We need the finger grip for a chair's height control. It goes on the end of an 8 mm steel rod that hangs almost plumb under the right edge of the seat. The rod turns about a horizontal axis running left to right. Its last 41 mm are straight, ending 55 mm below that axis, and a 3 mm hole crosses it fore and aft, 12 mm above its end.

The sitter finds the grip without looking and pulls it backward through about 12 degrees. The control resists with up to 2.65 Nm, and the hand should need no more than 60 N. The same grip is pushed and pulled sideways by 10 mm to work a lock, so it mustn't come off or turn on the rod. A cloth storage pouch hangs 22 mm outboard of the rod's centre when the rod is pulled fully out; the 10 mm of travel runs inward from there. Quantity: 20,000 a year, indoors.

To keep the pull below 60 N, the fingers must act well below the axis. The grip runs from 23 to 77 mm below it, so its middle is at 50 mm and 2.65 Nm takes 53 N.

It is injection moulded in black PP. The blade widens from 20 mm at the top to 36 mm near the bottom, so fingers find it by feel, and its 18 mm half width clears the pouch by 4 mm with the rod pulled out. It is 8 mm thick at the rim, with both faces recessed to a 3 mm web to avoid a thick section. The rim has 2° of draft on its outside. The recess walls, 2.5 mm deep, have 1°, as straight ones would drag on the mould when it opens. This takes only 0.04 mm off the rim's thickness at its edge.

A 13 mm round spine holds the rod in a bore 32 mm deep, formed by a side core. At 7.9 mm the bore grips the 8 mm rod. A 3.6 mm hole through the spine's rear wall lines up with the rod's cross hole for a 3 mm spring pin, which stops the grip from pulling off or turning.

The part in CadQuery (millimetres):

```python
"""Finger grip. Hangs down from z = 0, which is 23 mm below the axis the rod turns about; the rod's end is pressed into its spine and pinned from behind (+y)."""

import cadquery as cq

PADDLE_L, PADDLE_TOP, PADDLE_END, PADDLE_T, PADDLE_SPINE = 54, 20, 38, 8, 13
PADDLE_GRIP, PADDLE_BORE, CROSS_PIN_D, CROSS_PIN_AT = 32, 7.9, 3, 12

corners = [
    (PADDLE_END / 2, -PADDLE_L),
    (PADDLE_TOP / 2, 0),
    (-PADDLE_TOP / 2, 0),
    (-PADDLE_END / 2, -PADDLE_L),
]
outline = (
    cq.Sketch()
    .polygon(corners + corners[:1])
    .vertices("<Y").fillet(6)
    .reset()
    .vertices(">Y").fillet(5)
    .reset()
)
shrunk = cq.Sketch().face(outline.faces().val().outerWire().offset2D(-2.5)[0])
outline.reset()
spine = PADDLE_SPINE / 2

paddle = cq.Workplane("XZ").placeSketch(outline).extrude(PADDLE_T / 2, both=True, taper=2)

pocket = cq.Workplane("XZ", origin=(0, -1.5, 0)).placeSketch(shrunk).extrude(PADDLE_T, taper=-1)  # widens outwards, for draft
paddle = paddle.cut(pocket).cut(pocket.mirror("XZ"))

paddle = paddle.union(
    cq.Workplane("XZ")
    .polyline([(0, 0), (0, -PADDLE_GRIP - 4), (spine, -PADDLE_GRIP - 1), (spine, 0)])
    .close()
    .revolve(360, (0, 0, 0), (0, 1, 0))
)
paddle = paddle.cut(cq.Workplane("XY").circle(PADDLE_BORE / 2).extrude(-PADDLE_GRIP))
paddle = paddle.cut(
    cq.Workplane("XZ", origin=(0, 0, CROSS_PIN_AT - PADDLE_GRIP))
    .circle(CROSS_PIN_D / 2 + 0.3)
    .extrude(-PADDLE_SPINE)
)

result = paddle
```
